Please design the front cover piece at the foot of an indoor robot, through which a low lidar looks out. Datum: floor level, middle of the base; y is negative forward.

The base is 580 × 535 mm in plan, with front corners of R165 and a front bowed by 10 mm. The skirt around the piece lies 4.5 mm inside that outline at z 52 and leans in 3.3°. Its opening ends at y −167.6 at z 52, slopes to −193.7, and turns with a 22.5 mm radius into its top edge at z 87.5.

The piece stands on faces at z 52, with 4 mm holes from below at (±222, −209), (±190, −239) and (±40, −247). Behind it, from x ±86 outward, the chassis walls rise past its top: their front is at y −249, and their outer side lies 19.7 mm inside the base's outline at z 78.

The lidar is 36 mm square, centred at y −259. It hangs from above down to z 61.5 and needs a free view forward over a half circle, from there up to z 77. Flame rating V0; 3,000 a year.

The view decides the shape: a slot right across the front, from z 60 to 77. Its back wall lies at y −255, 4 mm behind the lidar's centre. The slot's floor sweeps up into the back with a 10 mm radius, and both ends run out in a curve. Level with the lidar's centre the floor lies at z 61.2, so the lidar sees its half circle. A 13 mm radius would reach z 62.6 there, and straight to each side it would hide the lowest 1.1 mm of the view.

I injection mould it in PC-ABS V0 with 3 mm walls. The outside continues the skirt's lean, with 0.5 mm of gap all round. The slot is an undercut for a mould that opens up and down, so a slide forms it from the front. Floor and roof of the slot diverge forward to release it.

Above the slot a shelf about 3 mm thick ties the walls together. A notch leaves at least 1 mm round the lidar. Six bosses reach from z 52 up to the shelf and take 3.5 mm tapping screws from below, so no screw shows. The gate is on the upper edge, hidden in the gap under the skirt.

The part in build123d (millimetres):

```python
"""Nose."""

import math
from build123d import *

SIDES = (1, -1)
BOSS_D = 7.4
PILOT = 2.8
LENGTH = 580
WIDTH = 535
FRONT_CORNER_R, REAR_CORNER_R, END_BOW = 165, 140, 10
SHELL, SHELL_LEAN = 3, 3.3
RIM_TOP = 52
NOSE_TOP, NOSE_END, NOSE_SHELF, NOSE_SHELF_TOP = 87, -168, 78, 80.5
SLOT_BOTTOM, SLOT_TOP, SLOT_BACK, SLOT_SWEEP = 60, 77, -255, 10  # a larger sweep would rise into the lidar's view to each side
SKIRT_INSET = 4.5
NOSE_SCREWS = [(222, -209), (190, -239), (40, -247)]
TUB_INSET = 19
LOW_LIDAR_Y = -259
LOW_LIDAR_SIZE = 36


def tan(degrees):
    return math.tan(math.radians(degrees))


def sin(degrees):
    return math.sin(math.radians(degrees))


def cos(degrees):
    return math.cos(math.radians(degrees))


def both(points):
    """Each point, and its mirror image on the robot's other side."""
    return [(side * x, *rest) for side in SIDES for x, *rest in points if x or side > 0]


def turns(points):
    """Each corner of a polygon: its place, its radius, the ways back and on, and half its angle."""
    for before, corner, after in zip(points[-1:] + points[:-1], points, points[1:] + points[:1]):
        at = Vector(*corner[:2])
        back, on = (Vector(*before[:2]) - at).normalized(), (Vector(*after[:2]) - at).normalized()
        yield at, corner[2] if len(corner) > 2 else 0, back, on, back.get_angle(on) / 2


def outline(points):
    """A polygon whose corners (u, v, radius) are rounded."""
    ends = [(at + back * (r / tan(half)), r and at + (back + on).normalized() * (r / sin(half) - r), at + on * (r / tan(half))) for at, r, back, on, half in turns(points)]
    edges = []
    for (start, middle, end), (following, _, _) in zip(ends, ends[1:] + ends[:1]):
        if isinstance(middle, Vector):
            edges.append(Edge.make_three_point_arc(start, middle, end))
        if (following - end).length > 1e-6:
            edges.append(Edge.make_line(end, following))
    return Face(Wire(edges))


def shrunk(points, by):
    """An anticlockwise polygon drawn in all round; its arcs keep their centres."""
    drawn = []
    for at, r, back, on, half in turns(points):
        convex = 1 if on.cross(back).Z > 0 else -1
        moved = at + (back + on).normalized() * (convex * by / sin(half))
        drawn.append((moved.X, moved.Y, r and max(r - convex * by, 0.3)))
    return drawn


def oblong(x0, x1, y0, y1, radius=0):
    return [(x0, y0, radius), (x1, y0, radius), (x1, y1, radius), (x0, y1, radius)]


def centred(wide, high, radius=0):
    return oblong(-wide / 2, wide / 2, -high / 2, high / 2, radius)


def between(*sections):
    """A straight-sided solid through (face, z) sections."""
    return Solid.make_loft([(Pos(0, 0, z) * face).outer_wire() for face, z in sections], ruled=True)


def prism(points, z0, z1, draft=0.0):
    """An outline at z0, raised to z1 and narrowing by the draft."""
    if not draft:
        return Solid.extrude(Pos(0, 0, z0) * outline(points), (0, 0, z1 - z0))
    return between((outline(points), z0), (outline(shrunk(points, abs(z1 - z0) * tan(draft))), z1))


def peg(x, y, z0, z1, d, draft=0.0):
    """A round post or hole of diameter d at z0 that narrows toward z1."""
    plane, high = Plane((x, y, z0), x_dir=(1, 0, 0), z_dir=(0, 0, z1 - z0)), abs(z1 - z0)
    return Solid.make_cone(d / 2, d / 2 - high * tan(draft), high, plane) if draft else Solid.make_cylinder(d / 2, high, plane)


def block(x0, x1, y0, y1, z0, z1):
    return Solid.make_box(abs(x1 - x0), abs(y1 - y0), abs(z1 - z0), Plane((min(x0, x1), min(y0, y1), min(z0, z1))))


def across(points, x0=-400, x1=400):
    """A side view (y, z), drawn through from x0 to x1."""
    return Solid.extrude(Plane.YZ.offset(x0) * outline(points), (x1 - x0, 0, 0))


def plan(inset):
    """The base's outline, drawn in by inset."""
    edges, ends = [], []
    for way, r in ((1, REAR_CORNER_R), (-1, FRONT_CORNER_R)):
        cx, cy = WIDTH / 2 - r, LENGTH / 2 - END_BOW - r
        meet = 90 - 2 * math.degrees(math.atan(END_BOW / cx))
        corner = lambda angle, side: (side * (cx + (r - inset) * cos(angle)), way * (cy + (r - inset) * sin(angle)))
        edges += [Edge.make_three_point_arc(corner(0, way), corner(meet / 2, way), corner(meet, way)),
                  Edge.make_three_point_arc(corner(meet, way), (0, way * (LENGTH / 2 - inset)), corner(meet, -way)),
                  Edge.make_three_point_arc(corner(meet, -way), corner(meet / 2, -way), corner(0, -way))]
        ends += [corner(0, way), corner(0, -way)]
    return Face(Wire([*edges[:3], Edge.make_line(ends[1], ends[2]), *edges[3:], Edge.make_line(ends[3], ends[0])]))


def hull(inset, z0, z1, lean=SHELL_LEAN, level=RIM_TOP):
    """The plan, drawn in by inset at that level and leaning inward."""
    return between(*[(plan(inset + (z - level) * tan(lean)), z) for z in (z0, z1)])


def nose_line(grow=0):
    return shrunk([(-330, 30), (NOSE_END + 16, 30), (NOSE_END - 26, NOSE_TOP, 22), (-330, NOSE_TOP)], -grow)


def slot_line(grow=0):
    """The lower lidar's slot in side view; its floor sweeps up into its back, so both ends run out in a curve."""
    return shrunk([(-340, SLOT_BOTTOM - 7), (SLOT_BACK, SLOT_BOTTOM, SLOT_SWEEP), (SLOT_BACK, SLOT_TOP, 4), (-340, SLOT_TOP + 2)], -grow)


def lidar_notch():
    half = LOW_LIDAR_SIZE / 2 + 1
    return prism(oblong(-half, half, LOW_LIDAR_Y - half, -200), SLOT_BOTTOM + 0.5, NOSE_TOP + 5, -3)


back = SLOT_BACK + SHELL
with BuildPart() as nose:
    add(hull(SKIRT_INSET, RIM_TOP, NOSE_TOP))
    add(across(nose_line()), mode=Mode.INTERSECT)
    # Hollow from below and from above, leaving a shelf and the walls of the slot
    housing = lambda r, half: across([(-340, SLOT_BOTTOM - 10), (back - 0.5, SLOT_BOTTOM - SHELL, r), (back, NOSE_SHELF_TOP), (-340, NOSE_SHELF_TOP)], -half, half)
    seat = prism(centred(LOW_LIDAR_SIZE + 7, 700), SLOT_BOTTOM - 10, NOSE_SHELF, -3) & housing(2, 100)
    add(hull(SKIRT_INSET + SHELL, RIM_TOP - 1, NOSE_SHELF) - housing(SLOT_SWEEP + SHELL, 400) - seat, mode=Mode.SUBTRACT)
    add(hull(SKIRT_INSET + 2 + SHELL, NOSE_SHELF_TOP, NOSE_TOP + 1, -2, NOSE_SHELF_TOP), mode=Mode.SUBTRACT)
    add(hull(TUB_INSET, NOSE_SHELF - 1, NOSE_TOP, 2, NOSE_SHELF) & block(-300, 300, back + 0.1, 0, 0, 100), mode=Mode.SUBTRACT)
    # Bosses for the screws from below
    for x, y in both(NOSE_SCREWS):
        add(peg(x, y, RIM_TOP, NOSE_SHELF_TOP, BOSS_D - 0.4, -0.6))
        add(peg(x, y, RIM_TOP, NOSE_SHELF, PILOT, 0.5), mode=Mode.SUBTRACT)
    add([prism(oblong(x - 4.5, x + 4.5, back - 1, y + 4.5), NOSE_SHELF, NOSE_SHELF_TOP, 1) for x, y in both(NOSE_SCREWS[-1:])])
    add([across(slot_line()), lidar_notch()], mode=Mode.SUBTRACT)

result = nose.part
```
